Three fixed slot sensors have to see where a robot's lift stands, and this piece rides on the moving motor housing to block their beams; one robot needs one, 300 a year. Measured from the housing's upright face and from a level line of two M3 threads, 10.8 and 20.4 mm to one side of the slots' common middle plane, the slots are 5 mm wide and run from 11 to 21 mm out, with beams at −7, +8 and +42 mm when the lift is at the bottom. The travel is 35 mm; the lowest and highest sensors must trip 1 mm beyond its ends, and the middle one 2 mm above the bottom.

The beams settle the height. One that lies 7 mm below the screw line and trips after 1 mm of overtravel needs an edge 6 mm below it. The upper limit, 42 − 35 − 1, asks for 6 mm above, and so does the home sensor, 8 − 2. The flag is therefore 12 mm high, centred on its screws.

An angle of 2 mm sheet does the job: laser cut and bent once, with no milling. The blade stands in the slots' middle plane with 1.5 mm free on each side, and reaches 19 mm from the housing, 8 mm into the slots and 2 mm short of their floor.

The foot lies flat on the housing with two 3.4 mm holes and ends 5 mm beyond the outer one. Two screws keep the flag level, which a single screw would not.

The model, in build123d:

```python
"""Lift flag, drawn lying on its foot: z = 0 is the housing's upright face and z points out from it, the flag's height runs along y with the screw line at y = 0, and x = 0 is the slots' middle plane. FLAG_Z only places the screws on the housing and does not shape the flag."""

from build123d import *

CLEARANCE = {2.5: 2.9, 3: 3.4, 4: 4.5, 5: 5.5, 6: 6.6}
FLAG_Z = 62
FLAG_PITCH = 12
FLAG_H = 12
FLAG_REACH = 19
SHEET_T = 2
BEND_R = 2
DOWN = (Align.CENTER, Align.CENTER, Align.MAX)


def below(z, points):
    """Places on a face that looks down."""
    return [Pos(x, y, z) * Rot(180, 0, 0) for x, y in points]


def bore(places, d, depth, lead_in=0):
    with Locations(*places):
        Cylinder(d / 2, depth, align=DOWN, mode=Mode.SUBTRACT)
        if lead_in:
            Cone(d / 2, d / 2 + lead_in, lead_in, align=DOWN, mode=Mode.SUBTRACT)


FLAG_SCREWS = [(across, FLAG_Z) for across in (FLAG_PITCH * 0.9, FLAG_PITCH * 1.7)]


def folded(points, width):
    """A strip of sheet bent along points (x, z) of its middle plane."""
    with BuildSketch(Plane.XZ) as section:
        with BuildLine():
            FilletPolyline(*points, radius=BEND_R + SHEET_T / 2)
        trace(line_width=SHEET_T)
    extrude(section.sketch, width / 2, both=True)


with BuildPart() as flag:
    folded([(FLAG_SCREWS[1][0] + 5, SHEET_T / 2), (0, SHEET_T / 2), (0, FLAG_REACH)], FLAG_H)
    bore(below(0, [(x, 0) for x, _ in FLAG_SCREWS]), CLEARANCE[3], SHEET_T)

result = flag.part
```
